Close the top of a levelling screw's bush, so that rain and grit stay off the thread. Heights are from the top face of the casting round the bush.

The bush is 14 mm across and ends 0.2 mm below that face. It has an M12 × 0.5 internal thread down to 4 mm below. The screw's end rises into your part: a 9 mm washer reaches 2.3 mm above the face, and on it a domed screw head, 5.6 mm across, reaches 4.7 mm. Neither may touch.

A round housing stands beside it. From the cap's axis you have 10 mm of room at 2.5 mm above the face, and 7.1 mm at 7.5 mm above.

The cap carries no load but knocks. A depot worker must be able to take it off to reach the washer. Outdoor use, −20 to +50 °C; 9,000 a year.

The job is a low threaded lid with a deep hollow. It is turned from aluminium 6061-T6, thread end first, and anodised black against weather.

The 12 mm thread is 2.5 mm long, five turns, which is enough for a lid. Above it a relief lets the flange seat on the casting. The flange is 15.2 mm across, so it covers the joint round the 14 mm bush.

A 9.5 mm drill makes the hollow, with full width up to 4.2 mm above the face, so the 9 mm washer has 0.25 mm all round. The drill's shallow cone gives the domed head its last room, about 0.5 mm. A hollow 0.5 mm shallower would leave only 0.07 mm there; the washer's thickness alone may be 0.1 mm over, and then the head would touch the lid. About 1.3 mm of metal stays over the cone's tip.

The crown narrows to 14 mm and is rounded at the top, which keeps it clear of the housing: where its straight side ends, 4.3 mm above the face, it reaches 7 mm from the axis and has about 9 mm of room. Two flats are milled on it for a 12 mm spanner. Without them it would be smooth, with only 2.7 mm of straight side, and a lid that has stuck would give the depot worker nothing to turn it by. On a crown of 12.6 mm the flats would be only 0.3 mm deep, and the spanner would slip; on 14 mm they are 1 mm deep, and 1.25 mm of wall stays behind them. The spanner's head is some 26 mm wide and needs more room than the housing leaves, so the depot worker first lifts off the instrument, and the housing with it.

The model, in CadQuery:

```python
"""Footscrew cap."""

import math
import cadquery as cq


def tan(degrees):
    return math.tan(math.radians(degrees))


CAP_THREAD = 12
CAP_FLATS = 12  # across, for a spanner
BUSH_CAP = [
    (0, -3.6),
    (CAP_THREAD / 2 - 0.4, -3.6),
    (CAP_THREAD / 2, -3.6 + 0.4),
    (CAP_THREAD / 2, -1.1),
    (5.6, -1.1),
    (5.6, 0),
    (7.6, 0),
    (7.6, 1.6 - 0.4),
    (7.6 - 0.4, 1.6),
    (7, 1.6),
    (7, 6.6),
    (0, 7.2),
]
HOLE_D, HOLE_DEPTH = 9.5, 7.8  # room for the footscrew's end

piece = (
    cq.Workplane("XZ")
    .polyline(BUSH_CAP)
    .close()
    .revolve(360, (0, 0, 0), (0, 1, 0))
    .edges("%CIRCLE")
    .edges(">Z")
    .fillet(2.5)
)

# the flats, from the flange up
flats = (
    cq.Workplane("XY", origin=(0, 0, 1.6))
    .pushPoints([(s * (CAP_FLATS / 2 + 5), 0) for s in (-1, 1)])
    .rect(10, 20)
    .extrude(10)
)

hole = (
    cq.Workplane("XZ", origin=(0, 0, -3.6))
    .polyline([
        (0, 0),
        (HOLE_D / 2, 0),
        (HOLE_D / 2, HOLE_DEPTH),
        (0, HOLE_DEPTH + HOLE_D / 2 * tan(20)),
    ])
    .close()
    .revolve(360, (0, 0, 0), (0, 1, 0))
)

result = piece.cut(flats).cut(hole)
```
